This part is the floor of a self-driving serving robot; everything else stands on it. Sizes in mm from its centre, x forward.

- Four frame posts stand on top at (±76, ±106), each with a 9.9 spigot, 3 long, and an M6 flanged screw from below, 13.6 across its flange.
- Castor seats bolt on with M6 at x ±155 and ±175, y ±33 and ±187. The castors swing through the floor in 118 circles at (±165, ±110). Each pushes up with at most 400 N.
- Drive wheels need |x| < 84 beyond |y| = 169. Their clamps drop out through |x| < 28 beyond |y| = 108.
- Wheel brackets, screwed from above: M6 at x 56 and 84, y ±138.5 and ±152.5; 4 mm dowels at x 42 and 98, y ±145.5.
- Buffer studs, M6: (-44, ±145.5).
- Bumper ring, M4 from above: (±233, ±57.4), (±117.3, ±222.9).
- A bumper band, 504 square inside with 181 corners, surrounds it and gives 5 inward.
- Wet floors. 1,200 a year.

Almost everything here is a hole pattern in one plane, so a flat plate does the job: 6 mm S235, laser cut, then drilled, reamed and tapped in a jig, and powder coated against wet floors. Post holes, dowel holes and threads are plugged during coating: 0.08 mm of powder on the wall would shrink a post hole to 9.84 mm, too small for its spigot.

The thickness gives the M6 threads a full diameter of engagement, so brackets and buffers need no nuts underneath. It is also strong enough. Two castors at 400 N, 89 mm outside the posts, bend the plate with 71 N m. Between the clamp slots only 216 mm of width remain, and they see about 55 MPa.

The outline is a 488 mm rounded square. It stays 8 mm inside the band, which leaves 3 mm when the band is pushed in. Wheel opening and clamp slot merge into one cut that is open at the edge, so the wheel drops out with its axle.

Post holes are 10 mm for the 9.9 spigots. Dowel holes are reamed to 3.98, so the pins press in and stay.

CAD program (OpenSCAD, mm):

```openscad
// Bottom plate.

$fn = 96;

BASE_HALF = 255;
BASE_CORNER = 184;
BASE_BOW = 4.5;
CLEAR_6 = 6.6;
DOWEL_TIGHT = 3.98;
RING_SCREW_HEADINGS = [5, 72];
RING_SCREW_INSET = 19.5;
BOTTOM_T = 6;
WHEEL_D = 165;
TRACK = 390;
ARM_Y = 145.5;
PIVOT = [90, -28];
CAP_LENGTH = 50;
BRACKET_X = PIVOT[0] - 20;
BRACKET_SCREWS = grid(28, 14, BRACKET_X);
BRACKET_DOWELS = [for (way = [-1, 1]) [BRACKET_X + way * 28, 0]];
REBOUND_BUFFERS = both_sides([[-44, ARM_Y]]);
CASTERS = both_ends(both_sides([[165, 110]]));
CASTER_WELL = 118;
SEAT_SCREWS = grid(20, 154);
POST_HOLE = 10;
LOWER_POSTS = grid(152, 212);
RING_SCREWS = both_ends(both_sides([for (heading = RING_SCREW_HEADINGS) on_plan(heading, RING_SCREW_INSET)]));

// The four corners of a hole pattern.
function grid(length, width, x = 0, y = 0) =
    [for (i = [-1, 1], j = [-1, 1]) [x + i * length / 2, y + j * width / 2]];

// Points on the left side, moved out by y, and their mirror images.
function both_sides(points, y = 0) =
    [for (side = [1, -1], p = points) [p[0], side * (y + p[1])]];

function both_ends(points) =
    [for (way = [1, -1], p = points) [way * p[0], p[1]]];

function at_seats(points) =
    [for (c = CASTERS, p = points) c + p];

// The point of the base's plan that faces that heading.
function on_plan(heading, inset) =
    let (
        c = BASE_HALF - BASE_CORNER - BASE_BOW,
        square = 90 * round(heading / 90),
        on_side = abs(heading - square) < 2 * atan(BASE_BOW / c),
        back = (c * c - BASE_BOW * BASE_BOW) / (2 * BASE_BOW) - c,
        centre = on_side
            ? -back * [cos(square), sin(square)]
            : c * [sign(cos(heading)), sign(sin(heading))],
        r = (on_side ? BASE_HALF + back : BASE_CORNER) - inset
    )
    centre + r * [cos(heading), sin(heading)];

// A plan of eight tangent arcs, set in evenly.
module outline(inset = 0) {
    polygon([for (i = [0 : 719]) on_plan(i / 2, inset)]);
}

module rounded_rectangle(length, width, r) {
    offset(r = r)
        square([length - 2 * r, width - 2 * r], center = true);
}

module holes(d, points) {
    for (p = points)
        translate(p)
            circle(d = d);
}

linear_extrude(BOTTOM_T)
    difference() {
        outline(11);
        holes(CASTER_WELL, CASTERS, $fn = 192);
        for (p = both_sides([[0, TRACK / 2 + 24]]))
            translate(p) {
                rounded_rectangle(WHEEL_D + 3, 100, 8);
                rounded_rectangle(CAP_LENGTH + 6, 222, 8);  // cap, axle and leads drop out here
            }
        holes(POST_HOLE, LOWER_POSTS);
        holes(CLEAR_6, at_seats(SEAT_SCREWS));
        holes(6, concat(both_sides(BRACKET_SCREWS, ARM_Y), REBOUND_BUFFERS));
        holes(DOWEL_TIGHT, both_sides(BRACKET_DOWELS, ARM_Y));
        holes(4, RING_SCREWS);
    }
```
